At the far end of a linear slide, a 28 mm wide belt with 5 mm round teeth turns back over this pulley. The drive pulley has 24 teeth, and both belt runs must stay parallel. From the pulley's mid-plane, two 12 x 24 x 6 mm ball bearings have their outer faces at ±16, and two guide rings, 28 mm in the bore, 43 mm outside and 1 mm thick, lie between ±15 and ±16. The rings must be held for good without screws. The pulley goes into a pocket 34.2 mm wide. It carries up to 900 N from the belt at 500 rpm, dry and indoors; 800 are needed a year.

Parallel runs call for the drive pulley's 24 teeth, so I saw the blank from ready-hobbed 6061 pulley bar and only turn it. The toothed face is 30 mm long and gives the belt 1 mm of room at each side.

Each end has a 27.7 mm spigot for its guide ring. A thin upright rim, turned on the spigot, is staked outward to 29.2 mm. It laps the ring's 28 mm bore by 0.6 mm all round and stands only 0.4 mm high, so the finished width is 32.8 mm and the pocket keeps 0.7 mm a side.

The bearing seats are 23.985 mm, a light press for outer rings that turn with the pulley, and 6 mm deep. The 21 mm bore between them leaves 1.5 mm shoulders. From seat to tooth root there is 4.3 mm of metal.

CAD program (build123d, mm):

```python
"""Idler pulley."""

import math
from build123d import *

LEAD_IN = 0.4
BELT_PITCH = 5
BELT_LAND = 0.57
GROOVE = (1.6, 2.2, 1.8)  # radius, depth, half width at the land
PULLEY_TEETH = 24  # both pulleys, so that the belt runs level with the travel
FEED = PULLEY_TEETH * BELT_PITCH  # mm a turn
PULLEY_R = FEED / math.tau
PULLEY_D = 2 * (PULLEY_R - BELT_LAND)
IDLER_BEARING = (12, 24, 6)  # 6901
SEAT_GRIP = 0.015  # the seats are so much smaller than the bearings' outer rings, to IT6
IDLER_FACE, IDLER_BORE = 30, 21
FLANGE_SEAT = 28
FLANGE_T = 1
FLANGE_PLAY = 0.3
BEAD_IN, BEAD_OUT, BEAD_H = 26, 29.2, 0.4  # the rim staked over each flange
IDLER_END = IDLER_FACE / 2 + FLANGE_T
BOTH = (-1, 1)


def outline(corners):
    """A face through corners (u, v) or (u, v, radius)."""
    if sum(a[0] * b[1] - b[0] * a[1] for a, b in zip(corners, corners[1:] + corners[:1])) < 0:
        corners = corners[::-1]
    with BuildSketch() as face:
        Polygon(*[c[:2] for c in corners], align=None)
        for radius in sorted({c[2] for c in corners if len(c) > 2}):
            spots = [c[:2] for c in corners if c[2:] == (radius,)]
            fillet([v for v in face.vertices() if any(math.dist((v.X, v.Y), s) < 1e-4 for s in spots)], radius)
    return face.sketch


def turned(corners):
    """A solid about z through corners (radius, z)."""
    with BuildPart() as solid:
        with BuildSketch(Plane.XZ):
            add(outline(corners))
        revolve(axis=Axis.Z)
    return solid.part


def facing(point, normal):
    """A place on a face, its z pointing out of the metal."""
    return Plane(origin=point, z_dir=normal).location


def open_hole(d, depth, lead=LEAD_IN):
    return turned([(0, 0), (d / 2 + lead, 0), (d / 2, -lead), (d / 2, -depth), (0, -depth)])


def tooth_points(form):
    """Land, flank, crest, flank and land of one round tooth or groove, as (along, deep)."""
    radius, height, half = form
    centre = height - radius
    lean = math.acos(radius / math.hypot(half, centre)) - math.atan2(centre, half)
    u, deep = radius * math.cos(lean), centre + radius * math.sin(lean)
    return [(-half, 0), (-u, deep), (0, height), (u, deep), (half, 0)]


def groove_face():
    """One belt groove, open toward +x from x = 0."""
    a, b, c, d, e = [(-deep, u) for u, deep in tooth_points(GROOVE)]
    with BuildSketch() as face:
        with BuildLine():
            Polyline(b, a, (1, a[1]), (1, e[1]), e, d)
            ThreePointArc(d, c, b)
        make_face()
    return face.sketch


def pulley_section():
    """Pulley bar HTD 5M, as sold with its teeth hobbed; a groove lies on +x."""
    with BuildSketch() as section:
        Circle(PULLEY_D / 2)
        with PolarLocations(PULLEY_D / 2, PULLEY_TEETH):
            add(groove_face(), mode=Mode.SUBTRACT)
        fillet([v for v in section.vertices() if math.hypot(v.X, v.Y) > PULLEY_D / 2 - 0.01], 0.4)
    return section.sketch


def ring(bore, outside, thick):
    with BuildPart() as part:
        with BuildSketch():
            Circle(outside / 2)
            Circle(bore / 2, mode=Mode.SUBTRACT)
        extrude(amount=thick)
    return part.part


rim_d = BEAD_OUT
rim_h = BEAD_H

with BuildPart() as pulley:
    extrude(pulley_section(), amount=IDLER_FACE / 2, both=True)
    Cylinder((FLANGE_SEAT - FLANGE_PLAY) / 2, 2 * IDLER_END)
    Hole(IDLER_BORE / 2)
    with Locations(*[facing((0, 0, end * IDLER_END), (0, 0, end)) for end in BOTH]):
        add(open_hole(IDLER_BEARING[1] - SEAT_GRIP, IDLER_BEARING[2]), mode=Mode.SUBTRACT)
        add(ring(BEAD_IN, rim_d, rim_h))

result = pulley.part
```
